This part closes the top of a drone's body and carries its electronics. Datum: body centre, nose towards -x, right side +y; sizes in mm.

- Frame spacers, M3: (±208, ±29). Battery-bay posts, M3: (±95, ±69).
- Side walls below, with tabs 12 × 2: (±118, ±49) and (±184, ±49).
- End plates, 102 wide, with outer faces at x = ±225.
- Computer box columns, M3: (±45.2, ±47.5).
- Receiver mast, four M3 screws from above: (188 ± 10, ±10).
- Autopilot on top, 84 × 44, centred at (4, 0). Each long side has ten sockets, from x = -32 to 40, fed from below.
- A camera lead with a 16 × 6 plug rises near (-79, 15).
- Warm air must leave the front bay, x = -222 to -102.
- Propellers sweep to within 84 of the centreline.
- Load: 0.5 kg of electronics at 28 m/s², or 14 N.
- Five a year.

Everything on this deck is light, so a flat 2 mm sheet is enough. Phenolic laminate also insulates, which matters with so many leads passing through. All of it is routed in one setting.

The outline follows the fixings: 450 × 106 mm to cover the end plates, widening to 148 mm over the middle 200 mm so that the posts have 5 mm of edge. That stays clear of the propellers.

Two slots of 88 × 11 mm beside the autopilot let each lead rise opposite its own socket. They cost the most strength, but 14 N in the middle of the 190 mm between posts still gives only 14 × 190 / 4 / 84 mm³ = 8 MPa.

A 26 × 14 mm opening at (-79, 20) passes the camera plug, and two 52 × 7 mm slots vent the front bay. The mast's holes are 4.2 mm for pressed nuts, so its screws go in from above with nobody holding a nut inside the body.

The model, in CadQuery:

```python
"""Top deck."""

import cadquery as cq

BOTH = (-1, 1)
M3_CLEAR = 3.2
PRESS_NUT_HOLE = 4.2
PLATE = 2
ROTOR_X = 208
DECK_L, DECK_W, BAY_L, BAY_W = 450, 106, 200, 148
SPACER_Y = 29
POST_X = 95
POST_Y = 69
WALL_Y = 49
WALL_TABS = (118, 184)
TAB_L = 12
TAB_PLAY = 0.2
SLOT_W = 7
DECK_VENTS, LEAD_OPENING = (-170, -131), (-79, 20)
COLUMN_X = 45.2
COLUMN_Y = 47.5
PILOT_SLOT_Y = 32
MAST_X = 188
MAST_BOLTS = 20
PILOT_SLOT = (88, 11)


def four(x, y):
    return [(a * x, b * y) for a in BOTH for b in BOTH]


SPACERS_AT, POSTS_AT, COLUMNS_AT = four(ROTOR_X, SPACER_Y), four(POST_X, POST_Y), four(COLUMN_X, COLUMN_Y)
MAST_HOLES = four(MAST_BOLTS / 2, MAST_BOLTS / 2)


def deck_face():
    """The outline, the screw holes for the frame spacers and the posts, and the slots for the walls' tabs."""
    slot_w = PLATE + TAB_PLAY
    return (
        cq.Workplane("XY")
        .box(DECK_L, DECK_W, PLATE, centered=(True, True, False))
        .union(cq.Workplane("XY").box(BAY_L, BAY_W, PLATE, centered=(True, True, False)))
        .edges("|Z")
        .fillet(4)
        .faces(">Z")
        .workplane(origin=(0, 0, PLATE))
        .pushPoints(SPACERS_AT + POSTS_AT)
        .hole(M3_CLEAR)
        .pushPoints([at for x in WALL_TABS for at in four(x, WALL_Y)])
        .slot2D(TAB_L + slot_w, slot_w)
        .cutThruAll()
    )


deck = (
    deck_face()
    .faces(">Z")
    .workplane(origin=(0, 0, PLATE))
    .pushPoints(COLUMNS_AT)
    .hole(M3_CLEAR)
    .pushPoints([(MAST_X + x, y) for x, y in MAST_HOLES])
    .hole(PRESS_NUT_HOLE)
    .pushPoints([(x, 0) for x in DECK_VENTS])
    .slot2D(52, SLOT_W, 90)
    .cutThruAll()
    .pushPoints([LEAD_OPENING])
    .slot2D(26, 14, 90)
    .cutThruAll()
    .pushPoints([(0, s * PILOT_SLOT_Y) for s in BOTH])
    .slot2D(*PILOT_SLOT)  # ways for the autopilot's leads
    .cutThruAll()
)

result = deck
```
